This is the deck of a tyre changer's cabinet, and everything above the cabinet stands on it. Measured from the middle of the cabinet's front edge (x to the right, y back), it carries a gearbox on six M10 bolts at x ±75, y 66, 198 and 271, with a 95 mm opening at y 136; a column foot on four M10 bolts at x ±102, y 658 and 822; and a side shelf on two at x 170, y 703 and 810. Two hoses need 25 mm holes at x ±46, y 310, and a cylinder rod needs 40 x 56 mm at y 708. The cabinet wall is 400 x 855 mm outside and 3 mm thick, and ends 12 mm below the deck's face; a web props the deck at y 636. Work on the tool can pull the column's two front bolts up with 5.7 kN together. The workshop is wet, and 600 are needed a year.

The deck has to spread bolt loads into a thin wall without becoming a heavy plate. I take 5 mm S235, laser cut and folded, then welded into the cabinet and powder coated with it.

All four edges turn down 36 mm. That stiffens the sheet, and since the wall ends 12 mm below the face, 24 mm of the front, right and rear skirts lies against it for welding. The top is 393.7 x 848.7 mm, which leaves 0.15 mm to the wall on every side. The skirts stop 10 mm short of the corners, so the four folds don't run into each other and no corner has to be formed.

The M10 bolts get 11 mm holes. The rod's slot has 12 mm corners. There is also a keyhole, an 11 mm slot that ends in an 18 mm hole at y 250. All openings are cut in the flat, in the same laser run as the outline.

The model, in FreeCAD:

```python
"""Cabinet top."""

import math

import FreeCAD as App
import Part
from FreeCAD import Vector

SIDES = (-1, 1)
CLEAR = {3: 3.4, 4: 4.5, 5: 5.5, 6: 6.6, 8: 9, 10: 11}  # clearance holes by thread
WELD_GAP = 0.15
CAB_W = 400
CAB_D = 855
WALL_T = 3
TOP_T, TOP_R, TOP_SKIRT = 5, 5, 36
GEARBOX_Y, GEARBOX_D = 136, 95
GEARBOX_BOLTS = [(s * 75, y) for s in SIDES for y in (66, 198, 271)]
HOSE_HOLES, HOSE_D = [(s * 46, 310) for s in SIDES], 25
KEYHOLE_Y0, KEYHOLE_Y1, KEYHOLE_D = 212, 250, 18
BASE_BOLTS = [(s * 102, y) for s in SIDES for y in (658, 822)]
ROD_SLOT_Y, ROD_SLOT = 708, (40, 56)  # for a tilt cylinder's rod
SHELF_BOLTS = [(170, 703), (170, 810)]


def folded(direction, half, t, r, skirt):
    """The section of a bent sheet, with a skirt down each side."""
    bend = r + t
    flat = half - bend

    def at(u, z):
        return Vector(0, CAB_D / 2, z) + direction * u

    def line(u0, z0, u1, z1):
        return Part.makeLine(at(u0, z0), at(u1, z1))

    def corner(side, radius):
        k = radius * math.sqrt(0.5)
        return Part.Arc(
            at(side * (flat + radius), -bend),
            at(side * (flat + k), k - bend),
            at(side * flat, radius - bend),
        ).toShape()

    edges = [
        line(half, -skirt, half, -bend),
        corner(1, bend),
        line(flat, 0, -flat, 0),
        corner(-1, bend),
        line(-half, -bend, -half, -skirt),
        line(-half, -skirt, -half + t, -skirt),
        line(-half + t, -skirt, -half + t, -bend),
        corner(-1, r),
        line(-flat, -t, flat, -t),
        corner(1, r),
        line(half - t, -bend, half - t, -skirt),
        line(half - t, -skirt, half, -skirt),
    ]
    return Part.Face(Part.Wire(edges))


def hole(x, y, d):
    return Part.makeCylinder(d / 2, TOP_T, Vector(x, y, -TOP_T))


x, y, bend = CAB_W / 2 - WALL_T - WELD_GAP, CAB_D / 2 - WALL_T - WELD_GAP, TOP_T + TOP_R
across = folded(Vector(1, 0, 0), x, TOP_T, TOP_R, TOP_SKIRT)
across = across.translated(Vector(0, bend - y, 0)).extrude(Vector(0, 2 * (y - bend), 0))
along = folded(Vector(0, 1, 0), y, TOP_T, TOP_R, TOP_SKIRT)
along = along.translated(Vector(bend - x, 0, 0)).extrude(Vector(2 * (x - bend), 0, 0))

rod_slot = Part.makeBox(
    ROD_SLOT[0],
    ROD_SLOT[1],
    TOP_T,
    Vector(-ROD_SLOT[0] / 2, ROD_SLOT_Y - ROD_SLOT[1] / 2, -TOP_T),
)
upright = [e for e in rod_slot.Edges if abs(e.tangentAt(e.FirstParameter).z) > 0.9]
rod_slot = rod_slot.makeFillet(12, upright)

cuts = [hole(0, GEARBOX_Y, GEARBOX_D)]
cuts += [hole(px, py, CLEAR[10]) for px, py in GEARBOX_BOLTS + BASE_BOLTS + SHELF_BOLTS]
cuts += [hole(px, py, HOSE_D) for px, py in HOSE_HOLES]
cuts += [
    hole(0, KEYHOLE_Y0, CLEAR[10]),
    Part.makeBox(
        CLEAR[10],
        KEYHOLE_Y1 - KEYHOLE_Y0,
        TOP_T,
        Vector(-CLEAR[10] / 2, KEYHOLE_Y0, -TOP_T),
    ),
    hole(0, KEYHOLE_Y1, KEYHOLE_D),
    rod_slot,
]

result = across.fuse(along).removeSplitter().cut(cuts).removeSplitter()
Part.show(result)
```
